- Insulates the copper in one stator slot from the earthed core of a 400 V motor.
- Slot: 64 mm long and pear-shaped. It is 6.56 mm wide at the end toward the bore, widens at 15° each side, and closes in a 4.33 mm radius. Its depth is 8.8 mm.
- Coils are laid in from the narrow end, which a separate U-shaped wedge then closes, with its legs inside the liner.
- The end windings begin 3 mm from each face of the core.
- Every bit of thickness costs room for copper.
- A thermal switch limits the winding to about 130 °C. Varnish fixes everything, and oil surrounds it later.
- 48,000 a year.

The copper must not touch the core anywhere along the slot, nor at its sharp ends. The liner follows the slot's sides and round bottom and stays open toward the bore, so the coils can go in. It is 70 mm long. The 3 mm that stands out at each end reaches to where the end winding begins.

Polyester film 0.25 mm thick suits a winding held to 130 °C, and it is tough enough to take the wires being pushed in. It narrows the slot by only half a millimetre.

The shape needs a single round fold, so a flat strip will do. It is cut on a steel-rule die, which is cheap, and formed hot over a mandrel so that it keeps its curve. The legs end level with the narrow end of the slot, where the wedge laps them on the inside. No fastening is needed, as the varnish bonds it.

The part in CadQuery (millimetres):

```python
"""Slot liner."""

from math import cos, pi, sin, tan
import cadquery as cq

STACK_L = 64
SLOTS = 12
TOOTH_W = 3.6
SLOT_TOP = 19.2
SLOT_BOTTOM = 28
LINER_T = 0.25
LINER_OUT = 3
SLOT_SLOPE = pi / SLOTS
SLOT_CENTRE = (SLOT_BOTTOM + TOOTH_W / 2) / (1 + sin(SLOT_SLOPE))
SLOT_R = SLOT_BOTTOM - SLOT_CENTRE


def slot_half_width(x, inset):
    return x * tan(SLOT_SLOPE) - (TOOTH_W / 2 + inset) / cos(SLOT_SLOPE)


def slot_face(inset=0):
    """A pear-shaped slot on +x, between teeth of even width."""
    r, half = SLOT_R - inset, slot_half_width(SLOT_TOP, inset)
    x, y = SLOT_CENTRE - r * sin(SLOT_SLOPE), r * cos(SLOT_SLOPE)
    return (
        cq.Workplane("XY")
        .moveTo(x, y)
        .lineTo(SLOT_TOP, half)
        .lineTo(SLOT_TOP, -half)
        .lineTo(x, -y)
        .threePointArc((SLOT_CENTRE + r, 0), (x, y))
        .close()
    )


liner_l = STACK_L + 2 * LINER_OUT
liner = slot_face().extrude(liner_l).cut(slot_face(LINER_T).extrude(liner_l))

result = liner
```
